On a folding tripod, a sliding hub is locked to the mast by a hand screw. This part goes between the screw and the mast. Distances are from the mast's axis.

- Mast: steel tube, 32 mm, 1 mm wall, with a coat about 0.06 mm thick that must not be marked.
- M6 screw, square to the mast, tightened by hand to 2 N·m at most. Its end stands at 18.2 mm when tight.
- The screw runs in a nut whose 12 mm square base lies between 18.6 and 20.1 mm.
- Nut and part sit in a slot in the hub, open below and closed 9.8 mm above the screw. It is 13.4 mm wide at its foot and narrows to 12.6 mm at its top. The part must not drop out when the screw is slack.
- The locked hub must resist 45 N along the mast.
- 20,000 a year.

Two newton metres on an M6 screw push with about 2,000 / (0.2 x 6) = 1.7 kN. On the screw's bare end that would dent a 1 mm wall. A saddle 19 mm high and 12 mm wide spreads it to 1,700 / 228 = 7 MPa.

Its hollow has a radius of 16.2 mm, to suit the coated tube. At its thinnest, under the screw, 2.2 mm is left. The screw's end is chamfered to about 4.8 mm, or 18 mm², so it presses there at about 1,700 / 18 = 94 MPa. Glass-filled nylon, which holds about 110 MPa when damp, bears that with little to spare, and is kind to the paint.

Grip is no problem: with friction of 0.2 on the shoe and on the hub's far side, 45 N needs only 110 N of push.

A ledge at the top, 1.5 mm thick, hooks over the upper edge of the nut's base with 0.3 mm of play. So the shoe hangs there when the screw is backed off. The part moulds in a straight pull.

The model, in CadQuery:

```python
"""Hub shoe. The hand screw presses this nylon saddle on the thin, coated tube. Its ledge hangs on the nut's base.

The mast's axis is the X axis, and X points down the mast. Z points outward along the screw.
"""

from math import radians, tan
import cadquery as cq

OUTER_D = 32
NUT_W = 12
NUT_T = 1.5
SHOE_R = 18.2
SHOE_L = 19


def slab(w, h, r, z, height, taper=0, x=0):
    """A rounded rectangle at z that narrows as it rises (or sinks)."""
    less = abs(height) * tan(radians(taper))
    near = cq.Sketch().rect(w, h).vertices().fillet(r)
    far = cq.Sketch().rect(w - 2 * less, h - 2 * less).vertices().fillet(r - less)
    return (
        cq.Workplane("XY", origin=(x, 0, z))
        .placeSketch(near, far.moved(cq.Location(cq.Vector(0, 0, height))))
        .loft(ruled=True)
    )


ledge = (SHOE_L - NUT_W) / 2 - 0.3

# the saddle suits the coated tube
tube = (
    cq.Workplane("YZ", origin=(0, 0, -0.2))
    .circle(OUTER_D / 2 + 0.2)
    .extrude(SHOE_L / 2, both=True)
)

result = (
    slab(SHOE_L, NUT_W, 0.6, SHOE_R, -4, 2)
    .union(slab(ledge, NUT_W, 0.6, SHOE_R, NUT_T, 2, x=(ledge - SHOE_L) / 2))
    .cut(tube)
)
```
